The lower left flank of a floor robot needs a cover over belts and wheel that staff pull off by hand. Lengths are from the drive axle, heights from the floor. A steel apron, 222 mm from the robot's centre line, has 10.5 mm holes 265 and 130 mm ahead, 112 mm up. Its lower edge is 80 mm up from 315 to 216 mm ahead, then 100 mm up to 68 mm ahead; behind the wheel it is 106 mm up, from 58 to 70 mm back. The wheel is 130 mm in diameter, and its cap reaches 249 mm from the centre line. A bumper ends 332 mm ahead when pushed in, the rear cover starts 70 mm back, and a trim band lies 130 mm up. Splashes and kicks are normal. 2,000 a year.

I mould the skirt in ABS with a 3 mm wall, drawn sideways. Beside the wheel its inner face runs about 6 mm outside the cap. The lower edge is 36 mm above the floor ahead of the wheel, and it tucks inward. Over the wheel it rises to 90 mm.

Two 10 mm pegs in the apron's holes carry the weight. Three magnets of 12 × 3 mm hold it on the steel, two near the pegs and one behind the wheel. That last one matters: the tail over the wheel is only about 40 mm high, and with its end loose it could be pushed on to the turning cap.

The front end stops 1 mm short of the pushed-in bumper. Two shallow grooves run along the outside, and a raised patch marks the front end. Bosses and pegs are rounded into the wall by 0.8 mm.

The model, in build123d:

```python
"""Left skirt. x runs left from the robot's centre line, y backward from a point 180 ahead of the drive axle, z up from the floor."""

import math
from collections import namedtuple
from functools import cache
from build123d import *

WALL = 3
ROOT_R = 0.8
WAIST_Y, BACK_R = 170, 20000  # where the flanks are widest; bow of the back
Row = namedtuple("Row", "z half side_r front bow_r front_r rear rear_r")  # a level outline of eight arcs
HULL = [Row(110, 246.5, 3000, -260, 1500, 88, 296, 66), Row(160, 245, 3200, -262, 1400, 88, 296, 66),
        Row(250, 242.5, 4000, -268, 1150, 91, 296, 67), Row(345, 240, 5000, -276, 900, 96, 296, 69),
        Row(425, 237.5, 6500, -287, 740, 103, 296, 71), Row(480, 236, 8000, -304, 600, 115, 296, 73),
        Row(520, 235, 9000, -322, 510, 126, 296, 74), Row(575, 233.5, 9500, -346, 450, 138, 296, 75)]
FOOT = HULL[1]._replace(half=246)  # outline of band, skirts and bumper
BAND_Z = 130
SKIRT_STEPS = [(36, -3), (56, -12), (122, -12.5), (BAND_Z - 0.5, -5.5)]
SKIRT_Y, SKIRT_GROOVES, ARCH_Z = (-151, 248), (96, 108), 90
SKIRT_COVER = (22, 60, 121)  # raised cover at its front end: length, from z, to z
AXLE_Y = 180
BASE_HALF = 222
X, Y, Z = Vector(1, 0, 0), Vector(0, 1, 0), Vector(0, 0, 1)
SIDES = (1, -1)  # left, right


def facing(way, point):
    """A place at point whose z looks along way."""
    return Plane(point, x_dir=Y if abs(way.X) > 0.9 else X, z_dir=way).location


def at(way, points):
    return [facing(way, p) for p in points]


MAGNET_D = 12
PEG_D = 10
SKIRT_MAGNETS, SKIRT_PEGS = [(-118, 112), (82, 112), (239, 116)], [(-85, 112), (50, 112)]
SKIRT_MAGNET_AT = [at(-s * X, [(s * BASE_HALF, y, z) for y, z in SKIRT_MAGNETS]) for s in SIDES]


def plan(row, inset=0.0, z=None):
    """The outline of a row: bowed front, flanks and back, joined by four round corners."""
    z = row.z if z is None else z
    side = Vector(row.half - row.side_r, WAIST_Y, z)
    edges, ends = [], []
    for centre, big, small, way in ((Vector(0, row.front + row.bow_r, z), row.bow_r, row.front_r, -1), (Vector(0, row.rear - BACK_R, z), BACK_R, row.rear_r, 1)):
        a, b, span = row.side_r - small, big - small, centre - side
        along, unit = (a * a - b * b + span.length ** 2) / (2 * span.length), span.normalized()
        corner = side + unit * along + Z.cross(unit) * (way * math.sqrt(a * a - along * along))
        normals = (corner - centre).normalized(), (corner - side).normalized()
        start, middle, end = (corner + n * (small - inset) for n in (normals[0], (normals[0] + normals[1]).normalized(), normals[1]))
        ends.append((centre + Y * (way * (big - inset)), start, middle, end))
    (nose, *fore), (tail, *aft) = ends
    waist = side + ((fore[2] + aft[2]) / 2 - side).normalized() * (row.side_r - inset)
    half = [*fore, waist, *aft[::-1]]
    points = [*half, tail, *(Vector(-p.X, p.Y, z) for p in half[::-1]), nose, fore[0]]
    return Wire([Edge.make_three_point_arc(*points[k:k + 3]) for k in range(0, 16, 2)])


def stepped(row, steps, inset=0.0):
    """A body on one outline whose wall goes in and out by steps of (z, inset)."""
    return Solid.make_loft([plan(row, step + inset, z) for z, step in steps], ruled=True)


ANY = (-700, 700)


def outline(points):
    """A face from corners (u, v) or (u, v, radius)."""
    wire = Wire.make_polygon([(p[0], p[1], 0) for p in points])
    face = Face(wire)
    for p in points:
        if len(p) > 2:
            face = face.fillet_2d(p[2], [min(face.vertices(), key=lambda v: math.dist((v.X, v.Y), p[:2]))])
    return face


def across(points, x=ANY):
    """The outline of corners (y, z), drawn through the product along x."""
    return Solid.extrude(Plane.YZ.offset(x[0]) * outline(points), X * (x[1] - x[0]))


def turned(points):
    """The solid of revolution about z of corners (r, z)."""
    return Solid.revolve(Plane.XZ * outline(points), 360, Axis.Z)


def post(d, bore, length, pocket=None):
    """A drafted hollow boss: its tip is at z = 0 and it grows toward -z. pocket: (diameter, depth) in the tip."""
    lean = length * math.tan(math.radians(0.6))
    tip = [(pocket[0] / 2, 0), (pocket[0] / 2, -pocket[1]), (bore / 2, -pocket[1])] if pocket else [(bore / 2, 0)]
    return turned([(d / 2, 0), *tip, (bore / 2 - lean, -length), (d / 2 + lean, -length)])


def level_edges(shape, *heights):
    return [e for e in shape.edges() if any(abs((e @ 0).Z - z) + abs((e @ 0.5).Z - z) < 0.01 for z in heights)]


def posts(places, shape, within, root=0):
    """Bosses at these places, ended inside the wall that they stand on, and rounded into it by root."""
    add([solid for p in places for solid in ((p * shape) & within).solids()])
    if root:
        fillet(edges(Select.NEW), root)


def hand_fixings(magnets, pegs, within, root=0):
    posts(magnets, post(MAGNET_D + 4, MAGNET_D - 2, 60, (MAGNET_D + 0.1, 3)), within, root)
    posts([p * Pos(0, 0, 6) for p in pegs], post(PEG_D, PEG_D - 4, 70), within, root)


@cache
def skirt_body(inset=0.0):
    """The body inside the skirts; its outside has two grooves."""
    (z0, i0), (z1, i1), (z2, i2), top = SKIRT_STEPS
    grooves = [(z + dz, i1 + di) for z in SKIRT_GROOVES for dz, di in ((-2.5, 0), (0, 1.2), (2.5, 0))] * (not inset)
    return stepped(FOOT, [(z0 - 10, i0 + 4.5), (z1, i1), *grooves, (z2, i2), (top[0] + 3, top[1] + 2.8)], inset)


def skirt_trim():
    (y0, y1), low, top = SKIRT_Y, SKIRT_STEPS[0][0], SKIRT_STEPS[-1][0]
    return across([(y0, low, 4), (AXLE_Y - 82, low, 10), (AXLE_Y - 58, ARCH_Z, 20), (y1, ARCH_Z, 4), (y1, top), (y0, top)], (100, 400))


@cache
def make_left_skirt():
    with BuildPart() as skirt:
        add(skirt_body())
        fillet(level_edges(skirt, *SKIRT_GROOVES), WALL / 2)
        length, z0, z1 = SKIRT_COVER
        add(skirt_body(-1) & across(span(SKIRT_Y[0] - 5, SKIRT_Y[0] + length, z0, z1, 3), (100, 400)))
        add(skirt_body(WALL).fillet(WALL / 2, level_edges(skirt_body(WALL), SKIRT_STEPS[2][0])), mode=Mode.SUBTRACT)
        add(skirt_trim(), mode=Mode.INTERSECT)
        hand_fixings(SKIRT_MAGNET_AT[0], at(-X, [(BASE_HALF, y, z) for y, z in SKIRT_PEGS]), skirt_body(0.8 * WALL), ROOT_R)
    return skirt.part


def span(u0, u1, v0, v1, r=0):
    """The corners of a rectangle."""
    return [(u, v, r) if r else (u, v) for u, v in ((u0, v0), (u1, v0), (u1, v1), (u0, v1))]


result = make_left_skirt()
```
